An inertial unit has to follow every movement of a laser scanner whose round lower cap, 103 mm in diameter and 15 mm deep with a 3 mm rounded edge, has no threads. With the centre of the cap's face as datum and the nose to -x, the unit (57 x 42 x 23 mm, 55 g) lies under the face with its centre at x = -18; it has M3 threads on a 44 x 30 mm rectangle and two 3 mm pin holes 44 mm apart on the middle line. A safety strip comes down from the scanner's cable gland to x = 59, where it needs two M3 threads 9 mm apart, 2.5 mm above the face; landings reach 13 g, and we make 20 a year.

With no threads to use, I grip the cap round its rim. The mount is a slit band with a 103.1 mm bore, 8 mm high above the face. The cap's rounded edge and the band's lead-in leave about 4.5 mm of real contact. At 13 g the unit and the mount's own 44 g together pull with only 13 N, so that is enough, and the strip backs it up.

The wall is 1.5 mm, so it can close, and thickens towards two lugs with an M3 screw across a 2.5 mm slit. The floor is 3 mm thick and only a 42 mm wide bridge, the unit's own width. A full floor would tie the band together and stop it closing. Two windows in the bridge save weight.

The unit's screws are countersunk, so that the cap lies flat on the bridge. Two 3 mm holes take pins that fix its heading. A boss at x = 59 has the strip's two threads.

Band and floor in one piece of milled 6061 leave no joint to shift between cap and unit.

CAD program (CadQuery, mm):

```python
"""Inertial mount. A slit band that clamps the scanner's cap, whose face lies on z = 0; the inertial unit is screwed and pinned under its floor."""

import cadquery as cq

BORE_PLAY = 0.1  # of a clamp's bore before it is drawn shut
M3 = 3
M3_CLEAR = 3.2
PIN_D = 3
WINDOW_R, LEAD_IN = 4, 0.5
LUG_W = 14
SCANNER_D = 103
IMU, IMU_X = (57, 42, 23), -18
IMU_HOLES = (44, 30)
SUNK_HEAD_D = 6.72
CUP_BORE, CUP_WALL, CUP_GRIP, CUP_FLOOR, CUP_R = SCANNER_D + BORE_PLAY, 1.5, 8, 3, 2
CUP_WINDOWS = [(IMU_X, 32, 20), (29, 34, 28)]  # x, length, width
CUP_SWELL, CUP_SWELL_Y, CUP_LUG_END, CUP_PINCH_Y, CUP_SLIT = 42, 13, 65, 59.5, 2.5  # a circle of radius CUP_SWELL thickens the band at its lugs
CUP_BOSS_X, CUP_SCREW_Z = 59, (CUP_GRIP - CUP_FLOOR) / 2
STAY_FOOT = (18, 11)
STAY_PITCH = 9


def corners(length, width, x=0):
    return [(x + i * length / 2, j * width / 2) for i in (-1, 1) for j in (-1, 1)]


IMU_PINS = [(side * IMU_HOLES[0] / 2, 0) for side in (-1, 1)]


def inertial_mount_outline():
    rim = CUP_BORE / 2 + CUP_WALL
    height = CUP_FLOOR + CUP_GRIP
    base = cq.Workplane("XY", origin=(0, 0, -CUP_FLOOR))
    return (
        base.circle(rim).extrude(height)
        .union(base.moveTo(0, CUP_SWELL_Y).circle(CUP_SWELL).extrude(height, combine=False))
        .union(base.moveTo(0, CUP_LUG_END / 2).rect(LUG_W, CUP_LUG_END).extrude(height, combine=False))
        .union(base.moveTo(CUP_BOSS_X / 2, 0).rect(CUP_BOSS_X, STAY_FOOT[0]).extrude(height, combine=False))
        # the corners of the lugs and of the boss
        .edges("|Z")
        .filter(lambda edge: max(edge.Center().x, edge.Center().y) > CUP_BORE / 2)
        .fillet(CUP_R)
    )


def inertial_mount_windows():
    """They leave a bridge for the unit, and the band free to close."""
    windows = (
        cq.Workplane("XY")
        .circle(CUP_BORE / 2)
        .extrude(-CUP_FLOOR)
        .cut(cq.Workplane("XY").rect(2 * CUP_BORE, IMU[1]).extrude(-CUP_FLOOR))
    )
    for x, length, width in CUP_WINDOWS:
        windows = windows.union(cq.Workplane("XY").center(x, 0).rect(length, width).extrude(-CUP_FLOOR))
    return windows.edges("|Z").fillet(WINDOW_R)


bore = CUP_BORE / 2
cap = (
    cq.Workplane("XZ")
    .polyline([(0, 0), (bore, 0), (bore, CUP_GRIP - LEAD_IN), (bore + LEAD_IN, CUP_GRIP), (0, CUP_GRIP)])
    .close()
    .revolve(360, (0, 0), (0, 1))
)
slit = cq.Workplane("XY", origin=(0, bore - CUP_SLIT + CUP_LUG_END / 2, 0)).box(CUP_SLIT, CUP_LUG_END, 2 * CUP_GRIP)
pinch = cq.Workplane("YZ", origin=(0, CUP_PINCH_Y, CUP_SCREW_Z))
stay = cq.Workplane("YZ", origin=(CUP_BOSS_X, 0, CUP_SCREW_Z))

mount = (
    inertial_mount_outline()
    .cut(cap)
    .cut(inertial_mount_windows())
    .cut(slit)
    .copyWorkplane(cq.Workplane("XY"))
    .pushPoints(corners(*IMU_HOLES, IMU_X))
    .cskHole(M3_CLEAR, SUNK_HEAD_D, 90)
    .copyWorkplane(cq.Workplane("XY"))
    .pushPoints([(IMU_X + x, y) for x, y in IMU_PINS])
    .hole(PIN_D)
    .cut(pinch.circle(M3_CLEAR / 2).extrude(LUG_W / 2))
    .cut(pinch.circle(M3 / 2).extrude(-LUG_W / 2))  # tapped M3
    .cut(
        stay.pushPoints([(side * STAY_PITCH / 2, 0) for side in (-1, 1)])
        .circle(M3 / 2)
        .extrude(-(CUP_BOSS_X - bore + 1))
    )  # tapped M3
)

result = mount
```
